- The backbone of a robot's head: cameras and boards sit on its front, and the face shell hangs on it. Datum: neck pitch axis; front is −y, z up.
- Carried by one arm at the left only: front edge at y −58, 8 mm wide, centred on x 50, z 0 to 56.
- Depth camera: 104 × 25 mm, flat back, z 22; M3 threads at x ±22.5.
- Small camera: z 47; M2.5 threads at x ±14.
- Boards on spacers, for M2.5 screws from the front: z −3 at x ±33; z 90 and z 126 at x ±26.
- Face shell: four M3 inserts at x ±49, z 68 and 118, in tabs ahead of the plate, screwed from behind.
- Leads come from behind to the middle board's upper edge, near z 110.
- Shell inside: about x ±64 at z 0, ±55 at z −14.
- Yearly need: 60.

Everything here is a hole at a known place in one plane, so the piece is a flat sheet, laser-cut from 3 mm 5052. Three millimetres give an M2.5 thread 6.7 turns, so the boards screw straight into the plate.

The carrying arm is fixed with three M3 screws at x 50, z 8, 28 and 48. The depth camera reaches x 52 and lies over the middle one, so they are countersunk and the camera's back stays flat. That screw has to go in before it.

The plate is 112 mm wide. Its lower corners are cut back to x ±36 at z −14, because the shell narrows towards the chin; the upper corners are cut too. A window of 72 × 15 mm at z 102 to 117 lets the leads through to the middle board. A second one, 60 × 14 mm, lies at z 60 to 74. All outer corners have a 4 mm radius.

The part in CadQuery (millimetres):

```python
"""Head plate."""

import cadquery as cq

PILOT = 1  # how deep a hub sits in its link
CLEARANCE = {2: 2.4, 2.5: 2.9, 3: 3.4, 4: 4.5, 5: 5.5, 6: 6.6, 8: 9}
COUNTERSINK = 2.24  # times the thread
SKIN_T = 3
BRACKET_FACE = 47
LINK_T = 8
HEAD_PLATE_Y, HEAD_PLATE_HALF, HEAD_PLATE_Z, HEAD_ARM_Z = -58, 56, (-14, 138), (8, 28, 48)
HEAD_TAB_SCREWS = ((49, 68), (49, 118))
HEAD_CAMERA_Z = 22
HEAD_LENS_Z = 47
HEAD_BOARDS = {"Mouth board": (76, 20, -3), "Sensor board": (62, 20, 90), "Brow board": (62, 10, 126)}  # wide, high, z


def front(y):
    """Sketch plane with x across and z up; it extrudes toward -y."""
    return cq.Workplane("XZ", origin=(0, y, 0))


def pairs(x, heights, middle=0):
    return [(middle + s * x, z) for s in (1, -1) for z in heights]


PLATE_FRONT = HEAD_PLATE_Y - SKIN_T
HEAD_ARM_SCREWS = [(BRACKET_FACE - PILOT + LINK_T / 2, z) for z in HEAD_ARM_Z]
SHELL_SCREWS = [(s * x, z) for x, z in HEAD_TAB_SCREWS for s in (1, -1)]
HEAD_CAMERA_SCREWS = pairs(22.5, [HEAD_CAMERA_Z])
LENS_SCREWS = pairs(14, [HEAD_LENS_Z])
BOARD_FIXINGS = [spot for wide, _, z in HEAD_BOARDS.values() for spot in pairs(wide / 2 - 5, [z])]


def make_head_plate():
    low, top = HEAD_PLATE_Z
    half = HEAD_PLATE_HALF
    plate = (
        front(HEAD_PLATE_Y)
        .polyline([(half, top - 12), (half, 0), (36, low), (-36, low), (-half, 0), (-half, top - 12), (-40, top), (40, top)])
        .close()
        .extrude(SKIN_T)
        .edges("|Y")
        .fillet(4)
    )
    windows = (
        front(HEAD_PLATE_Y)
        .moveTo(0, 109.5)
        .rect(72, 15)
        .moveTo(0, 67)
        .rect(60, 14)
        .extrude(SKIN_T)
        .edges("|Y")
        .fillet(5)
    )
    return (
        plate.cut(windows)
        .copyWorkplane(front(PLATE_FRONT))
        .pushPoints(HEAD_ARM_SCREWS)
        .cskHole(CLEARANCE[3], COUNTERSINK * 3, 90)
        .pushPoints(SHELL_SCREWS + HEAD_CAMERA_SCREWS)
        .hole(CLEARANCE[3])
        .pushPoints(LENS_SCREWS)
        .hole(CLEARANCE[2.5])
        .pushPoints(BOARD_FIXINGS)
        .hole(2.5)
    )


result = make_head_plate()
```
